Two outer plates carry the blade and ratchet of a pipe cutter round its pivot. This is the near one. Datum: the pivot's centre, blade open, x toward the handle.

- It turns on a 7.84 mm sleeve and passes up to 4,800 N to it.
- Outside it, the frame's fixed face stands 3.05 mm from the blade's middle plane round the pivot, and about 5 mm from it over the toothed side. Beyond 54 mm radius, where the front swings out through the frame's top, it stands 3.4 mm from it. Inside is a 3 mm ratchet plate, centred on that plane, to which it must be joined.
- The ratchet's teeth run from 52.5 to 56.3 mm radius. The pawls that work them are 3.5 mm wide, so they overhang the ratchet.
- A 4.5 mm release pin with a 6 mm collar slides 6.3 mm from (44, 13.1), at -57° to x. The plate guides the pin and keeps it in.
- A return spring pulls on a 3 mm post at (0, -19).
- It guides the side of the blade's heel.
- It turns 91.5° from open to shut, where its front edge stops against a pad on the frame. On the open plate, the contact runs from (27.9, 0.3) toward (39.6, 7.8).

Wet and dusty use. One per tool, 200,000 a year.

Punching suits a flat plate with several holes. The part is 1.5 mm steel C45 from a progressive die, hardened and nickel plated.

An 8 mm hole runs on the 7.84 mm sleeve. The 0.16 mm of play allows for scatter after hardening. Bearing pressure is 4,800 / (7.84 × 1.5) = 408 MPa, which hardened steel carries easily.

The toothed side stops at 52.5 mm radius, level with the tooth roots. If it stood out further, the overhanging pawls could strike it before they bedded.

The three rivets must lie flush, because the frame leaves only about 2 mm outside them, and a round head on a 4 mm rivet stands 2.4 mm high. Their 90° countersinks open to 5.8 mm and are 0.9 mm deep, which leaves a 0.6 mm land.

A 4.6 mm slot guides the release pin, and its 6 mm collar cannot pass. A small ear surrounds the hole for the spring post.

The model, in CadQuery:

```python
"""Near side plate. Side is 1 for the near plate and -1 for the far one: the countersinks face outward.
Z = 0 is its inner face, 1.5 mm out from the blade's middle plane."""

from math import atan2, cos, degrees, hypot, radians, sin, tan
import cadquery as cq


def polar(radius, angle, centre=(0, 0)):
    return centre[0] + radius * cos(radians(angle)), centre[1] + radius * sin(radians(angle))


def turned(point, angle, centre=(0, 0)):
    return polar(hypot(*point[:2]), degrees(atan2(point[1], point[0])) + angle, centre)


POST = (0, -19)
PIVOT_D = 8
SMALL_PIN_D = 3
RELEASE_SLIDE = 6.3
HEEL_ANGLE = 33
HEEL = 16


def heel(out, ahead, swing=0):
    """A place on the blade's heel: out from the pivot, and ahead toward the tip."""
    return turned((out, ahead), HEEL_ANGLE + swing)


SIDE_T = 1.5
NOTCH = 1 - HEEL
LEAD = [(41.2, 3, 1), (41.6, -6, 40), (38.4, NOTCH, 1), (20.4, NOTCH, 1), (20.4, 5.5, 2), (-13, 10.5, 6.5)]  # the front edge, whose notch meets the frame's pad when shut
LUG_R, LUG_START, SIDE_R, SIDE_START, SIDE_END, EAR_R = 58, -9.7, 52.5, -112, 36, 3
EAR = [(1.8, -14.2, 1), (-3.3, -16.4, EAR_R), (-3.3, -20.8, EAR_R), (0, -23.8, 1.2)]  # round the spring post
RIVETS, RIVET_D, SINK_D = [(44.5, -13.5), (17, -17), (-3, -42)], 4, 5.8
RELEASE_OUT = 44
RELEASE_AHEAD = -13
RELEASE_D = 4.5
SLOT_PLAY = 0.1
SLOT_W, RELEASE_SLOT = RELEASE_D + SLOT_PLAY, heel(RELEASE_OUT, RELEASE_AHEAD - RELEASE_SLIDE / 2)


def outline(corners):
    """A closed outline through corners (x, y, radius), each rounded to its own radius."""
    points = [cq.Vector(x, y) for x, y, _ in corners]
    sketch = cq.Workplane("XY")
    for i, (point, corner) in enumerate(zip(points, corners)):
        r = corner[2]
        back = (points[i - 1] - point).normalized()
        on = (points[(i + 1) % len(points)] - point).normalized()
        half = back.getAngle(on) / 2
        start = point + back * (r / tan(half))
        middle = point + (back + on).normalized() * (r / sin(half) - r)
        end = point + on * (r / tan(half))
        sketch = sketch.lineTo(start.x, start.y) if i else sketch.moveTo(start.x, start.y)
        sketch = sketch.threePointArc((middle.x, middle.y), (end.x, end.y))
    return sketch.close()


def arc(radius, start, end, r=1.2):
    """Corners of an arc about the pivot, with rounded ends."""
    run, half = radians(2), radians(abs(end - start) / 2 - 2)
    return [(*polar(radius / cos(run), start), r), (*polar(radius / cos(half), (start + end) / 2), radius), (*polar(radius / cos(run), end), r)]


def side_outline():
    return [*arc(LUG_R, LUG_START, SIDE_END), *[(*heel(out, ahead), r) for out, ahead, r in LEAD], *EAR, *arc(SIDE_R, SIDE_START, LUG_START - 1)]


side = 1

openings = (
    cq.Workplane("XY")
    .circle(PIVOT_D / 2)
    .moveTo(*POST)
    .circle(SMALL_PIN_D / 2)
    .moveTo(*RELEASE_SLOT)
    .slot2D(RELEASE_SLIDE - SLOT_PLAY + SLOT_W, SLOT_W, HEEL_ANGLE + 90)
    .extrude(2 * SIDE_T, both=True)
)

outer_face = cq.Workplane(cq.Plane((0, 0, side * SIDE_T), (1, 0, 0), (0, 0, side)))

plate = (
    outline(side_outline())
    .extrude(side * SIDE_T)
    .cut(openings)
    .copyWorkplane(outer_face)
    .pushPoints([(x, side * y) for x, y in RIVETS])
    .cskHole(RIVET_D, SINK_D, 90)
)

result = plate
```
